Each drive wheel of a small floor robot needs a core between its steel axle and its rubber tyre.
- Datum: the wheel's mid-plane on the axle's line, z toward the gearbox; mm.
- Axle: 3.96 across, stepped down to 3.5 from z 6 to its end at z -3.5. A knurl 3.7 across lies between z -2.8 and 5.
- The gearbox's bearing face is at z 10. The core must keep the tyre from rubbing on the gearbox.
- Tyre: 65 outside, 16 wide, moulded straight on to the core; it needs at least 3 of radial depth.
- Load: 6.6 N on the tyre, and 0.45 N m when the motor stalls.
- Damp, dusty floors. 120,000 a year.

Torque enters at the knurl. At 1.75 mm radius, 0.45 N m is 257 N, spread over about 86 mm² of seat: 3 MPa, which ABS carries. The bore there is 3.44 mm, so the knurl bites. A 3.92 mm bore beside it grips the full axle and keeps the wheel true.

The hub is injection moulded and parts at its mid-plane. A 2 mm web joins the centre to a rim of 29.5 mm radius, which leaves 3 mm for the tyre. The rim is about 1.7 mm thick and tapers by 1 degree toward both faces. Six ribs on each side, 1.4 mm thick, stiffen the web without thick sections that would sink.

The 8 mm centre boss runs on to z 9.8. It stops 0.2 mm short of the bearing face and so keeps the tyre clear of the gearbox.

The model, in CadQuery:

```python
"""Wheel hub."""

from math import radians, tan
import cadquery as cq

WALL = 2
DRAFT = 1
WHEEL_W = 16
HUB_R = 29.5
WHEEL_AT = -10
AXLE_D = 4
SEAT_D, SEAT_Z = 3.5, -4  # the axle is stepped down at the wheel, so that its knurl (3.7) passes the gearbox's bearing; SEAT_Z and WHEEL_AT count from the bearing's face


def lean(height, draft=DRAFT):
    return height * tan(radians(draft))


def make_wheel_hub():
    end, web = WHEEL_W / 2, WALL / 2
    top = -WHEEL_AT - 0.2
    step = SEAT_Z - WHEEL_AT - 0.7
    rim_r = HUB_R - 1.7
    axle_r = (AXLE_D - 0.08) / 2
    seat_r = (SEAT_D - 0.06) / 2
    relief_r = (SEAT_D + 0.8) / 2

    # Half section: radius, height
    profile = [
        (seat_r, -3),
        (relief_r - lean(end - 3), -3),
        (relief_r, -end),
        (4 - lean(end), -end),
        (4 - lean(web), -web),
        (rim_r - lean(end - web), -web),
        (rim_r, -end),
        (HUB_R - lean(end), -end),
        (HUB_R, 0),
        (HUB_R - lean(end), end),
        (rim_r, end),
        (rim_r - lean(end - web), web),
        (4 - lean(web), web),
        (4 - lean(top), top),
        (axle_r + 0.3, top),
        (axle_r, top - 0.3),
        (axle_r, step),
        (seat_r, step),
    ]
    hub = cq.Workplane("XZ").polyline(profile).close().revolve(360, (0, 0), (0, 1))

    # Spokes on both faces of the web
    x0, x1 = 2.6, HUB_R - 1
    ribs = (
        cq.Workplane("XY")
        .workplane(offset=web)
        .polarArray((x0 + x1) / 2, 0, 360, 6)
        .rect(x1 - x0, 1.4)
        .extrude(5 - web, taper=DRAFT)
    )
    return hub.union(ribs).union(ribs.mirror("XY"))


result = make_wheel_hub()
```
